Floor pan of a window robot held to glass by suction; 60,000 a year, wet below. Datum: body centre on the glass, z away from it, mm.
- Shell: meets at z 37; R70 lobes at y ±75, waist 126.6. Screws 2.9 from below, joint faces (±49.7,±43.9,50), (±14.2,±131.9,39).
- Discs (0,±75): wheel R50.3, top z 13; pad R68, top z 11; seal held at R46.5.
- Gearboxes: ⌀20 noses on disc axes, 1.5 O-rings; screws (-17.9,57.1), (43,61.5), (24,129.2), z 27, repeated by half-turn.
- Plenum 42 x 97, gasket z 26; screws (±29,±38,27.4).
- Tank: screws (-39,45), (-46,102), z 27.5; ⌀10 filler (-66.5,68,27.5).
- M8 socket (-59.2,-76,26) facing -y; nozzles (±56.8,0,25.5), tipped 20° glassward.
- Battery 36 x 46 at (42.2,-73.5); speaker ⌀20 (-37,0); receiver (37,0).
- Loads: 5,600 Pa in the wells; 4 mm rope at the -y end, 470 N shared with the shell.

So many seats in one floor call for a moulding. ABS takes the thread-forming screws and household water. The tub has a 2 mm floor, 2.4 mm sides and its underside at z 12, 1 mm above the pads.

Each disc gets a well of 52.5 mm radius with its ceiling at z 17. That leaves over 2 mm round the wheel and 4 mm above it for the seal, which two ribs grip in a 2 mm groove. A 34 x 13 port inside the seal leads to the plenum. Round each gearbox nose a gland squeezes the O-ring radially, so it still seals if suction bends the deck.

Shell screws sit in hollow towers, driven from below. The mould opens along z; four slides form the two nozzle seats, the socket hole and the filler hole.

The rope pulls on a bar 3 mm thick and 8 deep across a 7 mm notch. With half the load and clamped ends it sees 235 × 7 / 8 / 12 = 17 MPa. Ribs tie its cheeks to the nearest screw towers.

CAD program (build123d, mm):

```python
"""Chassis."""

import math
from functools import cache
from build123d import *

DC_PANEL_SOCKET_BODY = 10  # diameter of the body, which stays behind the panel
DC_PANEL_SOCKET_NECK = 8  # the bush, M8 x 0.75, for the nut and the plug's collar
DC_PANEL_SOCKET_FLATS = 7.2  # across the bush's two flats
LOBE_R = 70
DISC_Y = 75
WAIST = 63.3  # half the width
TIP = DISC_Y + LOBE_R
FLANK_R = (DISC_Y**2 + WAIST**2 - LOBE_R**2) / (2 * (LOBE_R - WAIST))  # the hollow arc that touches both lobes
UNDER = 12
SEAM = 37
SHELL_WALL, WALL = 2.5, 2
DRAFT = 1
REBATE, TONGUE_H = 1.2, 1.5  # the half lap at the seam
NOTCH_W, NOTCH_L, BAR_T, BAR_BACK = 7, 10.5, 3, 2
ROPE_EYE = NOTCH_L - BAR_T - BAR_BACK - 0.1
BAR_FOOT = 29
NOTCH_FLOOR = 22
STAY_AT, STAY_T = Vector(4.8, 7 - TIP), 2.1  # a rib ties each cheek of the rope eye to the screw beside it
PILOT, CLEAR, BOSS = 2.3, 3.3, 6
SMALL_CLEAR = 2.5
TOWER_D, TOWER_BORE, TOWER_R = 9.4, 6.2, 58.6
TOWER_SETS = ((-32, 50), (76, 39))  # angle about the disc's axis and height
TUB_DRAFT, TUB_EDGE = 2, 6
WELL_R, WELL_TOP = 52.5, 17
DECK = WELL_TOP + WALL
SEAL_R = 46.5
SEAL_GROOVE = 2
GROOVE_END = 14.6
PORT, PORT_Y = (34, 13), 41
PLENUM, PLENUM_CORNER, PLENUM_WALL, PLENUM_TOP = (42, 97), 10, 3, 26
FOAM_FITTED = 1.4
CORD_FITTED = 1.2
GLAND_FLOOR, GLAND_TOP, GLAND_WALL = 18.2, 19.9, 1.4  # the O-ring is squeezed round the gearbox's nose, so that it seals however the deck gives
NICHE_TOP, NICHE_DRAFT = SEAM - WALL, 0.6  # the bays in the flanks
SOCKET_AT, SOCKET_BAY_X, SOCKET_BAY_OPEN = Vector(-59.2, -76, 26), -52, 23  # the plug lies along the flank
SOCKET = Plane(SOCKET_AT, x_dir=(1, 0, 0), z_dir=Vector(0, -1, 0).rotate(Axis.X, NICHE_DRAFT))
FILLER_AT, FILLER_BAY_W, STRAP = Vector(-66.5, 68, 27.5), 33, 17  # the plug's strap is anchored so far from the neck
FILLER = Plane(FILLER_AT, x_dir=(0, 1, 0), z_dir=(-1, 0, 0))
FILLER_D = 10
ANCHOR_D = 3
SPEAKER_X, SPEAKER_Z = -37, 15
RECEIVER_X = 37
RECEIVER_FENCE = 2
RECEIVER = (6, 7, 4)
RECEIVER_LENS = 5
BATTERY = (36, 46, 25)
BATTERY_AT = (42.2, -73.5)
FENCE_TOP = 36
COVER_Z = PLENUM_TOP + FOAM_FITTED
FAN_SCREWS = [(x, y) for x in (-29, 29) for y in (-38, 38)]
BOX_SPLIT = 30
MOUNT_T = 3
MOUNT_SCREWS = [(-17.9, -17.9, 45), (43, -13.5, 151), (24, 54.2, -90)]
NOSE_D = 20
NOZZLE_X, NOZZLE_Z, NOZZLE_TILT = 56.8, 25.5, 20
NOZZLE = Plane((NOZZLE_X, 0, NOZZLE_Z), x_dir=Vector(0, 0, 1).rotate(Axis.Y, NOZZLE_TILT), z_dir=Vector(1, 0, 0).rotate(Axis.Y, NOZZLE_TILT))
NOZZLE_SCREWS = [(6, 13), (-6, -13)]
TANK_SCREWS = [(-39, 45), (-46, 102)]
LUG_Z = 27.5
HALF_TURN = Rot(0, 0, 180)
DRIVES = [Pos(0, DISC_Y), HALF_TURN * Pos(0, DISC_Y)]
TOWERS = [(i * TOWER_R * math.cos(math.radians(a)), j * (DISC_Y + TOWER_R * math.sin(math.radians(a))), z) for a, z in TOWER_SETS for i in (-1, 1) for j in (-1, 1)]
MOUNTS = [(k * x, k * (y + DISC_Y)) for k in (1, -1) for x, y, _ in MOUNT_SCREWS]


def pegs(places, d, root, end, draft=DRAFT):
    """Round bosses or core pins along z: d across at the free end, wider toward the root."""
    length, way = abs(end - root), math.copysign(1, end - root)
    planes = [Plane((x, y, root), z_dir=(0, 0, way)) for x, y, *_ in places]
    if not draft:
        return [Solid.make_cylinder(d / 2, length, p) for p in planes]
    return [Solid.make_cone(d / 2 + length * math.tan(math.radians(draft)), d / 2, length, p) for p in planes]


def pilots(places, d, mouth, floor, draft=0):
    """Holes for screws and pins, d across at the mouth, with a lead-in."""
    lead_in = pegs(places, d - draft / 10, mouth, mouth + math.copysign(0.4, floor - mouth), 35)
    holes = pegs(places, d - 2 * abs(floor - mouth) * math.tan(math.radians(draft)), mouth, floor, draft)
    return [hole + cone for hole, cone in zip(holes, lead_in)]


def profile(*points, plane=Plane.XZ):
    """A section through (radius, height) points; a third number rounds that corner."""
    with BuildSketch() as section:
        Polygon(*[p[:2] for p in points], align=None)
        for x, y, *radius in points:
            if any(radius):
                fillet(section.vertices().sort_by_distance((x, y, 0))[0], radius[0])
    return plane * section.sketch


def turned(*points):
    return Solid.revolve(profile(*points).face(), 360, Axis.Z)


def rounded(size, corner, at, z, grow=0):
    with BuildSketch(Plane.XY.offset(z)) as outline:
        with Locations(at):
            RectangleRounded(size[0] + 2 * grow, size[1] + 2 * grow, corner + grow)
    return outline.sketch


def oval(size, at, z, grow=0):
    with BuildSketch(Plane.XY.offset(z)) as outline:
        with Locations(at):
            SlotOverall(size[0] + 2 * grow, size[1] + 2 * grow)
    return outline.sketch


def drawn(sketch, height, draft=DRAFT):
    """A level sketch drawn up or down by height; it narrows by the draft on its way."""
    face = sketch.face()
    face = face if face.normal_at().Z * height > 0 else -face
    return Solid.extrude_taper(face, (0, 0, height), draft) if draft else Solid.extrude(face, (0, 0, height))


def both_ends(shape):
    return [shape, HALF_TURN * shape]


def plan(inset, z):
    """The body's outline: two lobes and two hollow flanks."""
    share = (LOBE_R - inset) / (LOBE_R + FLANK_R)
    x, y = (WAIST + FLANK_R) * share, DISC_Y * (1 - share)
    with BuildSketch(Plane.XY.offset(z)) as outline:
        with BuildLine():
            for k in (1, -1):
                ThreePointArc((k * x, k * y), (0, k * (TIP - inset)), (-k * x, k * y))
                ThreePointArc((k * x, -k * y), (k * (WAIST - inset), 0), (k * x, k * y))
        make_face()
    return outline.sketch


def notch(z, grow=0):
    return rounded((NOTCH_W, 2 * NOTCH_L), 2.2, (0, -TIP), z, grow)


def stays(root, end):
    """The two ribs from the rope eye's cheeks to the screws beside it."""
    screw = min((Vector(x, y) for x, y, _ in TOWERS), key=lambda at: (at - STAY_AT).length)
    foot = screw - (screw - STAY_AT).normalized() * (BOSS / 2)
    with BuildSketch(Plane.XY.offset(root)) as outline:
        SlotCenterPoint((STAY_AT + foot) / 2, foot, STAY_T)
        mirror(about=Plane.YZ)
    return [drawn(rib, end - root, 0.6) for rib in outline.sketch.faces()]


def scoop(grow):
    """The slanted facet that carries a nozzle."""
    side = profile((-22.5 - grow, 0), (22.5 + grow, 0), (18.5 + grow, NICHE_TOP + 2 * grow, 4 + grow), (-18.5 - grow, NICHE_TOP + 2 * grow, 4 + grow), plane=Plane.YZ.offset(40))
    return Solid.extrude(side.face(), (30, 0, 0)).split(NOZZLE.offset(WALL - grow), Keep.TOP)


def socket_bay(grow):
    """The bay along the flank for the DC plug. Where it touches the well it is open to it, so that no knife edge is left."""
    lean = SOCKET_AT.Z * math.tan(math.radians(NICHE_DRAFT))
    x, y = SOCKET_BAY_X + lean, SOCKET_AT.Y + lean
    return [drawn(rounded((LOBE_R, LOBE_R), 1, (x - LOBE_R / 2, y - LOBE_R / 2), 0, grow), NICHE_TOP + 4 * grow, NICHE_DRAFT),
            drawn(rounded((16, SOCKET_BAY_OPEN), 1, (x + 3, y - 3 - SOCKET_BAY_OPEN / 2), 0, grow), WELL_TOP + grow, NICHE_DRAFT)]


def filler_bay(grow):
    """The closed bay round the filler, from which a spill runs off outside."""
    y, half, top = FILLER_AT.Y + STRAP / 2 - 1.5, FILLER_BAY_W / 2 + grow, NICHE_TOP + 4 * grow
    side = profile((y - half - 0.8, 0), (y + half + 0.8, 0), (y + half, top, 7), (y - half, top, 7), plane=Plane.YZ.offset(-LOBE_R - 2))
    panel = Plane(FILLER_AT + Vector(grow, 0, 0), z_dir=Vector(1, 0, 0).rotate(Axis.Y, -NICHE_DRAFT))
    return Solid.extrude(side.face(), (15, 0, 0)).split(panel, Keep.BOTTOM)


def wells(grow):
    return pegs([(0, DISC_Y), (0, -DISC_Y)], 2 * (WELL_R + grow), 0, WELL_TOP + grow, 3)


@cache
def tub(inset=0):
    """The chassis' outside, or the body that lies inset behind it."""
    with BuildPart() as body:
        add(drawn(plan(1.2 * inset, SEAM), UNDER + inset - SEAM, TUB_DRAFT))
        fillet(body.faces().sort_by(Axis.Z)[0].edges(), TUB_EDGE - inset)
        add([*wells(inset), *both_ends(scoop(inset)), *socket_bay(inset), filler_bay(inset)], mode=Mode.SUBTRACT)
        if inset:
            add(drawn(notch(0, inset + 0.8), SEAM + 1), mode=Mode.SUBTRACT)
    return body.part


def plenum(z, grow=0):
    return rounded(PLENUM, PLENUM_CORNER, (0, 0), z, grow)


def side_holes():
    """The openings in the chassis' flanks: two nozzles, the socket, and the filler with its plug's anchor."""
    nozzle = [NOZZLE * turned((0, -0.5), (4.7, -0.5), (7.3, WALL + 0.5), (0, WALL + 0.5))]
    for x, y in NOZZLE_SCREWS:  # drawn along x, and long enough for the tilted screw
        across = Plane(NOZZLE.from_local_coords((x, y, WALL / 2)), x_dir=(0, 0, 1), z_dir=(1, 0, 0))
        nozzle.append(across * drawn(oval((SMALL_CLEAR + 0.6, SMALL_CLEAR), (0, 0), -WALL), 2 * WALL, 0))
    socket = SOCKET.offset(0.5) * drawn(socket_bush(0.1), -WALL - 1, 0)
    filler = [FILLER * pegs([at], d, 0.5, -WALL - 0.5, 0)[0] for at, d in (((0, 0), FILLER_D + 0.5), ((STRAP, 0), ANCHOR_D))]
    return [nozzle, [HALF_TURN * hole for hole in nozzle], [socket], filler]


def rope_way():
    """The rope's way out under the bar."""
    return drawn(rounded((NOTCH_W + 0.8, 10), 0.5, (0, BAR_BACK + BAR_T + 1.6 - TIP - 5), UNDER - 1), BAR_FOOT - UNDER + 1)


def socket_bush(play=0):
    with BuildSketch() as bush:
        Circle(DC_PANEL_SOCKET_NECK / 2 + play)
        Rectangle(DC_PANEL_SOCKET_FLATS + 2 * play, DC_PANEL_SOCKET_BODY, mode=Mode.INTERSECT)  # two flats keep it from turning
    return bush.sketch


floor = UNDER + WALL
with BuildPart() as chassis:
    add(tub())
    add(tub(WALL), mode=Mode.SUBTRACT)
    with BuildSketch(Plane.XY.offset(SEAM)):  # tongue
        add(plan(REBATE + 0.15, 0))
        add([plan(1.2 * WALL, 0), notch(0, SHELL_WALL + 0.3)], mode=Mode.SUBTRACT)
    extrude(amount=TONGUE_H)
    ribs = [drawn(plenum(floor - 1, PLENUM_WALL + 0.14), PLENUM_TOP - floor + 1, 0.6) - drawn(plenum(PLENUM_TOP), floor - 1 - PLENUM_TOP, 0.6)]
    ribs += [pegs([tower], TOWER_D, floor - 1, tower[2], 0.6)[0] for tower in TOWERS]
    ribs += stays(floor - 1, SEAM - 0.2)
    bosses = [(at, top) for places, top in ((FAN_SCREWS, COVER_Z), (MOUNTS, BOX_SPLIT - MOUNT_T), (TANK_SCREWS, LUG_Z)) for at in places]
    ribs += [pegs([at], BOSS, floor - 1, top)[0] for at, top in bosses]
    (x, y), across, along = BATTERY_AT, BATTERY[0] / 2 + 1.4, BATTERY[1] / 2 + 1.4
    fences = [((1.6, 20), (x + across, y)), ((1.6, 14), (x - across, y)), ((10, 1.6), (x - 5, y + along)), ((10, 1.6), (x + 3, y - along))]
    ribs += [drawn(rounded(size, 0.6, at, floor - 1), FENCE_TOP - floor + 1, 0.6) for size, at in fences]  # battery pocket
    add([rib - wells(WALL / 2) for rib in ribs])
    for (x, y), top in bosses:
        over_well = math.hypot(x, abs(y) - DISC_Y) < WELL_R + WALL
        add(pilots([(x, y)], PILOT, top, DECK - 0.2 if over_well else floor + 0.3, 0.6), mode=Mode.SUBTRACT)
    add(Pos(SPEAKER_X, 0) * turned((8.4, floor), (11.3, floor), (11.3, SPEAKER_Z + 1), (10.4, SPEAKER_Z + 1), (10.15, SPEAKER_Z + 0.6), (10.15, SPEAKER_Z), (8.4, SPEAKER_Z)))  # speaker seat
    fence, pocket = (rounded(RECEIVER[:2], 0.3, (RECEIVER_X, 0), floor, grow) for grow in (1.6, 0.15))
    add(drawn(fence, RECEIVER_FENCE) - drawn(pocket, RECEIVER_FENCE, -5))  # receiver seat
    eye = RECEIVER_LENS / 2 + 0.15
    add(Pos(RECEIVER_X, 0) * turned((0, UNDER), (eye + 1.5, UNDER), (eye, UNDER + WALL / 2), (eye, floor), (0, floor)), mode=Mode.SUBTRACT)  # flared opening for its lens
    for side in (-1, 1):  # the ribs of the seal's groove
        r = SEAL_R + side * SEAL_GROOVE / 2
        rib = turned((r + 1.2 * side, WELL_TOP), (r, WELL_TOP), (r, GROOVE_END + 0.3), (r + 0.3 * side, GROOVE_END), (r + 1.2 * side, GROOVE_END))
        add([place * rib for place in DRIVES])
    add(both_ends(drawn(rounded(PORT, 6, (0, PORT_Y), WELL_TOP), WALL, 0)), mode=Mode.SUBTRACT)
    noses, gland = [(0, DISC_Y), (0, -DISC_Y)], NOSE_D + 2 * CORD_FITTED
    add(pegs(noses, gland + 2 * GLAND_WALL, DECK, GLAND_TOP))
    add(pilots(noses, gland, GLAND_TOP, GLAND_FLOOR) + pegs(noses, NOSE_D + 0.2, GLAND_FLOOR, WELL_TOP, 0), mode=Mode.SUBTRACT)
    for tower in TOWERS:
        add(pegs([tower], TOWER_BORE, UNDER - 1, tower[2] - WALL, 0.6) + pegs([tower], CLEAR, tower[2] - WALL, tower[2], 0), mode=Mode.SUBTRACT)
    with BuildSketch(Plane((SPEAKER_X, 0, UNDER))):  # speaker grille
        for radius, count in ((0, 1), (3.5, 6), (6.8, 12)):
            with PolarLocations(radius, count):
                Circle(1.15)
    extrude(amount=WALL, mode=Mode.SUBTRACT)
    add([hole for group in side_holes() for hole in group], mode=Mode.SUBTRACT)
    add(drawn(rounded((NOTCH_W, ROPE_EYE), 2.2, (0, NOTCH_L - ROPE_EYE / 2 - TIP), SEAM), NOTCH_FLOOR - SEAM), mode=Mode.SUBTRACT)  # behind the lower half of the rope bar
    add(drawn(rounded((NOTCH_W, 6), 0.5, (0, BAR_BACK + 0.1 - TIP - 3), SEAM), NOTCH_FLOOR - SEAM), mode=Mode.SUBTRACT)  # and in front of it
    add(drawn(notch(UNDER - 1, 0.15), NOTCH_FLOOR - WALL - UNDER + 1), mode=Mode.SUBTRACT)
    add(rope_way(), mode=Mode.SUBTRACT)

result = chassis.part
```
